In the nose of a camera quadcopter, this piece hangs the gimbal's top motor from four rubber dampers and carries the gimbal's circuit board. From the motor's axis and its upper face, the dampers stand at x ±15, y -28 and x ±27, y 41 mm; each has an 8 mm neck with a groove 1.6 mm wide, level with that face. The motor is 33 mm across, with three M2 threads evenly spaced on a 13.5 mm radius, one of them straight forward at -y, and leads with small plugs rise through its centre. The board measures 38 × 32 mm, lies 5.5 mm above the face and has screw holes at x ±15; a cover of 41.2 × 35.2 mm stands round it at the same height. A knock on the camera puts up to 14 N, up or down, on each damper. Build 3,000 a year.

Four damper points, a motor flange and a board seat come together here, and a single moulding in PA6-GF30 joins them without brackets.

The arms are 1.6 mm thick because the damper grooves are, and 15 mm wide round the 8 mm holes. The rear ones are the longest, about 26 mm from the damper to the tray. With 14 N at the end they see 14 × 26 / (15 × 1.6² / 6) = 57 MPa, a little over half of what the moist material bears.

The middle is a tray with a 2 mm floor and a rim 5.5 mm high. The rim stiffens the floor over the motor and gives the cover its seat. Two bosses of the same height hold the board and take its screws. The heads of the motor's screws lie on the floor below the board. A 12 mm hole in the centre passes the plugs. Everything draws in one direction, so the mould has no slides.

The model, in FreeCAD:

```python
"""Damper plate. About the yaw axis, on its underside: four arms and a tray for the controller."""

import math
import FreeCAD as App
import Part
from FreeCAD import Vector

SIDES = (1, -1)
DRAFT = 1
PILOT = 1.85
BOSS = 4.6
YAW_Y = -165
DAMPERS = [(s * x, y) for x, y in ((15, -193), (27, -124)) for s in SIDES]
DAMPER_SEAT, DAMPER_HOLE, DAMPER_LENGTH, DAMPER_GRIP = 5, 8, 14, 1.6
CAN_SCREW_R = 13.5
PLATE_Z, PLATE = DAMPER_SEAT + DAMPER_LENGTH, 2
GIMBAL_BOARD = (38, 32, 1.2)
GIMBAL_BOARD_Z = 24.5
GIMBAL_SCREW_X = 15


def slope(degrees):
    return math.tan(math.radians(degrees))


def polar(r, degrees, x=0, y=0):
    return x + r * math.cos(math.radians(degrees)), y + r * math.sin(math.radians(degrees))


def three(r, start):
    return [polar(r, start + 120 * k) for k in range(3)]


def outline(width, length, r, z=0, inset=0):
    """A closed wire round a centred rectangle with round corners, anticlockwise, moved in by the inset."""
    x, y = width / 2 - r, length / 2 - r
    ends = []
    for k, (cx, cy) in enumerate([(x, y), (-x, y), (-x, -y), (x, -y)]):
        ends.append([Vector(*polar(r - inset, 90 * k + a, cx, cy), z) for a in (0, 45, 90)])
    edges = []
    for k in range(4):
        edges.append(Part.Arc(*ends[k]).toShape())
        edges.append(Part.LineSegment(ends[k][2], ends[(k + 1) % 4][0]).toShape())
    return Part.Wire(edges)


def drafted(size, z0, z1, inset=0, draft=DRAFT):
    """A solid on that outline, narrowing from z0 to z1 by the draft."""
    inset1 = inset + abs(z1 - z0) * slope(draft)
    return Part.makeLoft([outline(*size, z0, inset), outline(*size, z1, inset1)], True, True)


def slot(a, b, width, height):
    """A plate with round ends about a and b."""
    along = (b - a).normalize() * (width / 2)
    across = Vector(-along.y, along.x, 0)
    wire = Part.Wire([
        Part.Arc(a + across, a - along, a - across).toShape(),
        Part.LineSegment(a - across, b - across).toShape(),
        Part.Arc(b - across, b + along, b + across).toShape(),
        Part.LineSegment(b + across, a + across).toShape(),
    ])
    return Part.Face(wire).extrude(Vector(0, 0, height))


def peg(x, y, z0, z1, d, draft=0.0):
    """A round post, d across at z0, that widens toward z1 by the draft."""
    base, way, height = Vector(x, y, z0), Vector(0, 0, math.copysign(1, z1 - z0)), abs(z1 - z0)
    if draft:
        return Part.makeCone(d / 2, d / 2 + height * slope(draft), height, base, way)
    return Part.makeCylinder(d / 2, height, base, way)


def pilot(x, y, mouth, floor):
    """The cored hole for a screw for plastics."""
    return peg(x, y, floor, mouth + math.copysign(0.5, mouth - floor), PILOT - 0.1, 0.6)


width, length, _ = GIMBAL_BOARD
tray = (width + 3.4, length + 3.4, 4)

arms = []
for x, y in DAMPERS:
    root = Vector(x / 2.2, math.copysign(10, y - YAW_Y), 0)
    arms.append(slot(root, Vector(x, y - YAW_Y, 0), 15, DAMPER_GRIP))
plate = arms[0].multiFuse(arms[1:]).removeSplitter()
plate = plate.cut([peg(x, y - YAW_Y, -1, 3, DAMPER_HOLE) for x, y in DAMPERS])

plate = plate.fuse(drafted(tray, 0, GIMBAL_BOARD_Z - PLATE_Z)).removeSplitter()
plate = plate.cut(drafted(tray, 7, PLATE, 1.3))
for s in SIDES:
    plate = plate.fuse(peg(s * GIMBAL_SCREW_X, 0, GIMBAL_BOARD_Z - PLATE_Z, 1, BOSS, DRAFT))
    plate = plate.cut(pilot(s * GIMBAL_SCREW_X, 0, 6, -1))
plate = plate.cut([peg(x, y, -1, 3, 2.3) for x, y in three(CAN_SCREW_R, 270)] + [peg(0, 0, -1, 3, 12)])

result = plate.removeSplitter()
Part.show(result)
```
